Keep the outer ring of a robot's rotary air and signal coupling from turning with the tool. Take the wrist's tilt axis as origin, x forward, y left, z up. The tilting housing offers two M6 threads at x = 61 and 79, y = 0, and the coupling one at x = 182, y = 96; all face down at z = −42. Hose and cable run forward to the coupling at y = 109.5 and need a clip on the way. A 100 mm flange turns at x = 119 to 135, and the 116 mm coupling ring lies at x = 138 to 180. The fork round the housing has cheeks from y = 42 to 94, and its body's underside is at z = −74; the housing tilts 120° down towards it. Allow 50 N at the coupling, in coolant mist. 1,000 a year.

All three threads face down in one plane, so a flat plate can join them, and laser cutting gives it any outline for free. I take 6 mm S355, which also holds a full M6 thread for the clip at x = 95, y = 126.

The outline follows the moving neighbours. The foot ends at y = 40, inside the fork's slot. Beside the flange the edge keeps to y = 29. Its upper corner is then 51 mm from the flange's axis, 1 mm clear. The plate then crosses in front of the cheek, with its inner edge at x = 119. At 120° of tilt that edge passes about 5 mm below the fork's body; an edge at x = 110 would strike it. The clip's tongue turns back at y = 98, 4 mm outside the cheek.

The narrowest place is 11.2 mm wide, between the inner corners at x = 116 and x = 119. 50 N up or down at the coupling bends it on a 74 mm lever: 3,700 N mm over 67 mm³ gives 55 MPa. The same force twists it on a 51 mm lever, which adds 26 MPa of shear. Together that makes 71 MPa, a fifth of the 355 MPa at which S355 yields. Paint protects the plate.

The model, in FreeCAD:

```python
"""Torque arm. x and y run from the tilt axis; z = 0 is the plate's underside, 48 below that axis."""

import math
import FreeCAD as App
import Part
from FreeCAD import Vector

CLEAR = {3: 3.4, 4: 4.5, 5: 5.5, 6: 6.6, 8: 9, 10: 11, 12: 13.5, 16: 17.5}

TORQUE_ARM_T = 6
TORQUE_TAPS = [(x, 0) for x in (61, 79)]
STATOR_TAP, TORQUE_CLIP = (182, 96), (95, 126)


def outline(corners):
    """A face through corners (u, v, radius)."""
    points = [Vector(u, v, 0) for u, v, radius in corners]
    ends = []
    for before, here, after, corner in zip(points[-1:] + points, points, points[1:] + points[:1], corners):
        radius = corner[2]
        a, b = (before - here).normalize(), (after - here).normalize()
        half = a.getAngle(b) / 2
        setback = radius / math.tan(half)
        middle = (a + b).normalize() * (radius * (1 / math.sin(half) - 1))
        ends.append((here + a * setback, here + middle, here + b * setback))
    edges = []
    for this, following in zip(ends, ends[1:] + ends[:1]):
        edges.append(Part.Arc(*this).toShape())
        edges.append(Part.LineSegment(this[-1], following[0]).toShape())
    return Part.Face(Part.Wire(edges))


edge = [(52, -12, 6), (104, -12, 6), (116, 29, 2), (135, 29, 3), (135, 54, 6), (192, 84, 6), (192, 108, 6),
        (106, 136, 6), (84, 136, 6), (84, 98, 3), (119, 98, 4), (119, 40, 4), (52, 40, 6)]
holes = [(CLEAR[6], TORQUE_TAPS + [STATOR_TAP])]
taps = [(6, [TORQUE_CLIP])]

plate = outline(edge).extrude(Vector(0, 0, TORQUE_ARM_T))
for d, places in holes + taps:
    for x, y in places:
        plate = plate.cut(Part.makeCylinder(d / 2, TORQUE_ARM_T + 2, Vector(x, y, -1)))

result = plate
Part.show(result)
```
